- Joins an aircraft's rudder to its fin along the left side and lets it swing 25° each way.
- Datum: the hinge line, 320 mm long.
- Fin and rudder each end 1 mm from that line, leaving a 2 mm gap.
- The fin's face is flat. With the rudder straight, its face turns away from the fin's by 5.5°, towards the right.
- Both are painted foam: spread the load, and keep the surface smooth to the air.
- Load: the servo can pull with 46 N, 80 mm from the lower end. Air load is about 8 N.
- It must need next to no force to bend, and outlast constant small movements.
- Sun, damp, 0 to 40 °C. Required: 30 a year.

Foam can't hold pins, so the hinge is a bonded strip of PET film along the whole joint, 320 × 25 mm. Of its width, 11.5 mm sticks to each side.

Thickness is the main choice. Bending 25° within the 2 mm gap gives a radius of about 4.6 mm. At 0.1 mm the film's surface stretches by 0.05 / 4.6 = 1.1 %. At 0.5 mm it would be over 5 %, which leaves a permanent fold.

Strength is ample. If only 50 mm of strip near the servo takes the 46 N, the stress is 9 MPa.

The strip is laser-cut and creased warm by 5.5° along its middle. It then lies flat on both faces and does not push the rudder off centre.

CAD program (CadQuery, mm):

```python
"""Rudder hinge, drawn lying down: x runs up the hinge line from its lower end, y forward to the fin, z to the aircraft's left."""

import math
import cadquery as cq

TAPE_W = 25
TAPE_T = 0.1
DECK_Z = 10
RUDDER_Z = 12
RUDDER_WEDGE = 11
FIN = [(0, 166), (278, 121), (296, 116), (309, 106), (317, 90), (322, 62)]  # height, chord ahead of the hinge


def sin(degrees):
    return math.sin(math.radians(degrees))


def cos(degrees):
    return math.cos(math.radians(degrees))


def tan(degrees):
    return math.tan(math.radians(degrees))


RUDDER_SPAN = FIN[-1][0] + DECK_Z - RUDDER_Z

half, kink = TAPE_W / 2, RUDDER_WEDGE / 2
end = (-half * cos(kink), -half * sin(kink))
inner, outer = 2, 2 + TAPE_T  # bend radii, both about (bend_y, -inner)
bend_y = inner * tan(kink / 2)

tape = (
    cq.Workplane("YZ")
    .moveTo(*end)
    .lineTo(bend_y - inner * sin(kink), inner * cos(kink) - inner)
    .tangentArcPoint((bend_y, 0), relative=False)
    .lineTo(half, 0)
    .lineTo(half, TAPE_T)
    .lineTo(bend_y, TAPE_T)
    .tangentArcPoint((bend_y - outer * sin(kink), outer * cos(kink) - inner), relative=False)
    .lineTo(end[0] - TAPE_T * sin(kink), end[1] + TAPE_T * cos(kink))
    .close()
    .extrude(RUDDER_SPAN)
)

result = tape
```
